This is the outboard half of a right-hand mecanum wheel, split at its middle plane. Datum: wheel axis and middle plane, z outboard.
- Nine rollers from 0 degrees, 15 mm across and 38.8 mm long, on axes touching a 32.5 mm radius at 45 degrees to the wheel axis. Seen from outboard, each outer end points anticlockwise.
- Each 2.5 mm pin comes from inboard and ends 23.2 mm from its roller's middle. This half supports that end, up to 40 N.
- Inner half at z = 0: three 2.8 mm pegs, 2 mm long, at 60, 180 and 300 degrees, and 2.9 mm tapping screws at 0, 120 and 240, all on 15.5 mm radius.
- Cap: 10.5 mm hexagonal post seated at z = 2.5; rim 45.4 mm across, underside at z = 15.1. A 7 mm spigot passes through.
- Stay within 39.5 mm radius and z = 22.
- 6,000 a year.

With the split at the middle plane, the room for the rollers opens toward z = 0, and the half leaves a plain two-part mould along the wheel's axis. I use 30% glass-filled nylon, with 1.5 degrees of draft on the drum and star.

The flange is a nine-pointed star. Each point has a roof, 0.6 mm clear of its roller, and a lug that slopes away at 45 degrees, square to the pin. The pin holes lie at 45 degrees to the mould's pull. Moulding them would need nine slides, so a jig drills them instead. They are blind, 2.6 mm across for a slip fit, and end 0.4 mm beyond the pin's tip. With 3 mm of full pin in the lug, 40 N gives about 5 MPa.

A 2.5 mm web closes the drum and carries the holes for pegs, screws and spigot. A hexagon socket on it keys the cap, and a recess round it takes the cap's rim below the flange face at z = 19.

The model, in build123d:

```python
"""Right outer half."""

from functools import cache
from math import atan2, cos, degrees, hypot, radians, sin, sqrt, tan
from build123d import *

WHEEL_R = 40
SPIGOT_D = 7
COUPLING_EDGE = 0.5
ROLLERS, ROLLER_ANGLE, ROLLER_R = 9, 45, 7.5
ROLLER_CIRCLE = WHEEL_R - ROLLER_R
NOSE_END = 19.4
PIN_SEAT = 23.9
PIN_SEAT_FROM = 30
PIN_SLIP_D, PIN_HOLE_END = 2.6, 23.6  # blind hole in the outer lug
FLANGE_Z, LUG_IN, LUG_OUT, FLANGE_FLOOR = 19, 19.7, 25, 8
STAR = [(27.5, 2), (35.3, 6.8), (35.3, 16.6), (33.3, 20.2), (30.3, 22.5)]  # one point of the star, its roller on +x
INNER_STAR = [*STAR[:2], (36, 14.4), (34.6, 17), (32.6, 19.9), STAR[4]]  # fuller round the pressed pin, and lower at the tip, which a loaded wheel leans toward the floor
ROLLER_ROOF = [(-3.5, FLANGE_FLOOR), (3, 13.3), (9.8, 17.8)]  # clears the roller by 0.6
DRUM_R, DRUM_IN, WEB_T, DRAFT = 24, 21.6, 2.5, 1.5
DISH_R, SEAT_R, SEAT_Z = 25, 22.9, 14.8
HUB_TOP, HUB_WALL = 9, 2.2
MOULDED_PLAY = 0.2  # of the hexagons, the spigot and the pegs in their holes
TIE_R = 15.5
TIES = 3
PEG_D = 3
CAP_TOP = 17.5
CAP_HEX = 10.5
UP = (Align.CENTER, Align.CENTER, Align.MIN)


def polar(r, angle, about=(0, 0)):
    return about[0] + r * cos(radians(angle)), about[1] + r * sin(radians(angle))


def outline(points, plane=Plane.XY):
    """A polygon; a third number rounds that corner."""
    with BuildSketch() as shape:
        with BuildLine():
            Polyline(*[p[:2] for p in points], close=True)
        make_face()
        for x, y, r in (p for p in points if len(p) == 3):
            fillet(shape.vertices().sort_by_distance((x, y, 0))[0], r)
    return plane * shape.sketch


def half_section(points):
    """Radius and height, to be revolved about z."""
    return outline(points, Plane.XZ)


def hexagon(across_flats, z=0):
    """Two of its corners lie on x."""
    return outline([polar(across_flats / sqrt(3), 60 * k) for k in range(6)], Plane.XY.offset(z))


def rod(d, z0, z1, at=(0, 0), mode=Mode.ADD):
    with Locations((*at, z0)):
        Cylinder(d / 2, z1 - z0, align=UP, mode=mode)


ROLLER_STEP = 360 / ROLLERS
HANDS = {"Right": 1, "Left": -1}


def roller_place(hand, k):
    return Rot(0, 0, ROLLER_STEP * k) * Pos(ROLLER_CIRCLE, 0, 0) * Rot(-HANDS[hand] * ROLLER_ANGLE, 0, 0)


def handed(shape, hand):
    return shape if hand == "Right" else shape.mirror(Plane.XZ)


@cache
def flange_underside():
    """The room below a right-hand flange: a roof over each roller, falling away as the inner face of its lug."""
    lug = LUG_IN / sin(radians(ROLLER_ANGLE))
    peak = ROLLER_ROOF[-1][1]
    roof = [(ROLLER_ROOF[0][0], 1), *ROLLER_ROOF, (lug - peak, peak), (lug - FLANGE_FLOOR, FLANGE_FLOOR), (lug - FLANGE_FLOOR, 1)]
    with BuildPart() as room:
        rod(6 * WHEEL_R, -WHEEL_R, FLANGE_FLOOR)
        tent = extrude(outline(roof, Plane.YZ.offset(DRUM_R / 2)), amount=WHEEL_R, dir=(1, 0, 0), mode=Mode.PRIVATE)
        with PolarLocations(0, ROLLERS):
            add(tent)
        lean = FLANGE_Z * tan(radians(DRAFT))
        revolve(half_section([(0, 0), (DRUM_R, 0), (DRUM_R + lean, FLANGE_Z), (0, FLANGE_Z)]), Axis.Z, mode=Mode.SUBTRACT)
    return room.part


@cache
def flange(inner):
    """A right-hand star flange on its half of the drum: nine flats, each with a lug that is square to its roller."""
    lug = LUG_OUT / sin(radians(ROLLER_ANGLE))
    crease = lug - FLANGE_Z
    turned = lambda p, k: polar(hypot(*p), degrees(atan2(p[1], p[0])) + ROLLER_STEP * k)
    with BuildPart() as half:
        extrude(outline([turned(p, k) for k in range(ROLLERS) for p in (INNER_STAR if inner else STAR)], Plane.XY.offset(FLANGE_Z)), amount=-FLANGE_Z, taper=-DRAFT)
        # The notch over each lug ends at a wall that leans back from the next flat.
        root, corner = Vector(turned(STAR[0], 1)), Vector(turned(STAR[1], 1))
        way = (corner - root).normalized()
        wall = Plane(root + Vector(way.Y, -way.X) * -0.3 + Vector(0, 0, FLANGE_Z), z_dir=(way.Y, -way.X, tan(radians(4 * DRAFT))))
        wedge = extrude(outline([(crease - 1, FLANGE_Z + 1), (lug - 1, 1), (lug - 1, FLANGE_Z + 1)], Plane.YZ), amount=WHEEL_R, dir=(1, 0, 0), mode=Mode.PRIVATE)
        notch = split(wedge, wall, keep=Keep.TOP, mode=Mode.PRIVATE)
        with PolarLocations(0, ROLLERS):
            add(notch, mode=Mode.SUBTRACT)
        if inner:
            # The step for each pin's head takes away the thin mouth of its hole.
            seat = PIN_SEAT / sin(radians(ROLLER_ANGLE))
            ramp = extrude(outline([(seat - FLANGE_Z - 1, FLANGE_Z + 1), (seat - FLANGE_FLOOR, FLANGE_FLOOR), (seat - FLANGE_FLOOR, FLANGE_Z + 1)], Plane.YZ), amount=WHEEL_R, dir=(1, 0, 0), mode=Mode.PRIVATE)
            step = split(ramp, Plane((PIN_SEAT_FROM, 0, FLANGE_Z), z_dir=(1, 0, tan(radians(DRAFT)))), keep=Keep.TOP, mode=Mode.PRIVATE)
            with PolarLocations(0, ROLLERS):
                add(step, mode=Mode.SUBTRACT)
        add(flange_underside(), mode=Mode.SUBTRACT)
        lean = (SEAT_Z - WEB_T) * tan(radians(DRAFT))
        cup = [(0, WEB_T), (DRUM_IN, WEB_T, 1), (DRUM_IN + lean, SEAT_Z), (SEAT_R, SEAT_Z), (SEAT_R + 0.1, CAP_TOP - 0.5), (DISH_R + 1, FLANGE_Z + 1), (0, FLANGE_Z + 1)]
        revolve(half_section(cup), Axis.Z, mode=Mode.SUBTRACT)
    return half.part


def hub_socket(across_flats):
    """A hexagon socket on the web, with a lead-in, and the hole for the coupling's spigot."""
    extrude(hexagon(across_flats + 2 * HUB_WALL, WEB_T), amount=HUB_TOP - WEB_T, taper=DRAFT)
    extrude(hexagon(across_flats + MOULDED_PLAY, WEB_T), amount=HUB_TOP - WEB_T, taper=-0.5, mode=Mode.SUBTRACT)
    extrude(hexagon(across_flats + 1.2, HUB_TOP), amount=-0.7, taper=45, mode=Mode.SUBTRACT)
    r = (SPIGOT_D + MOULDED_PLAY) / 2
    revolve(half_section([(0, 0), (r, 0), (r, WEB_T - COUPLING_EDGE), (r + COUPLING_EDGE, WEB_T), (0, WEB_T)]), Axis.Z, mode=Mode.SUBTRACT)


TIE_SPOTS = [polar(TIE_R, 360 / TIES * k) for k in range(TIES)]
PEG_SPOTS = [polar(TIE_R, 360 / TIES * (k + 0.5)) for k in range(TIES)]
hand = "Right"
drilled = True

with BuildPart() as half:
    add(handed(flange(inner=False), hand))
    hub_socket(CAP_HEX)
    with Locations(*TIE_SPOTS):
        Cylinder(3.2 / 2, WEB_T, align=UP, mode=Mode.SUBTRACT)
    with Locations(*PEG_SPOTS):
        Cylinder(PEG_D / 2, WEB_T, align=UP, mode=Mode.SUBTRACT)
    if drilled:
        r = PIN_SLIP_D / 2
        hole = revolve(half_section([(0, NOSE_END), (r, NOSE_END), (r, PIN_HOLE_END), (0, PIN_HOLE_END + r * tan(radians(31)))]), Axis.Z, mode=Mode.PRIVATE)
        with Locations(*[roller_place(hand, k) for k in range(ROLLERS)]):
            add(hole, mode=Mode.SUBTRACT)

result = half.part
```
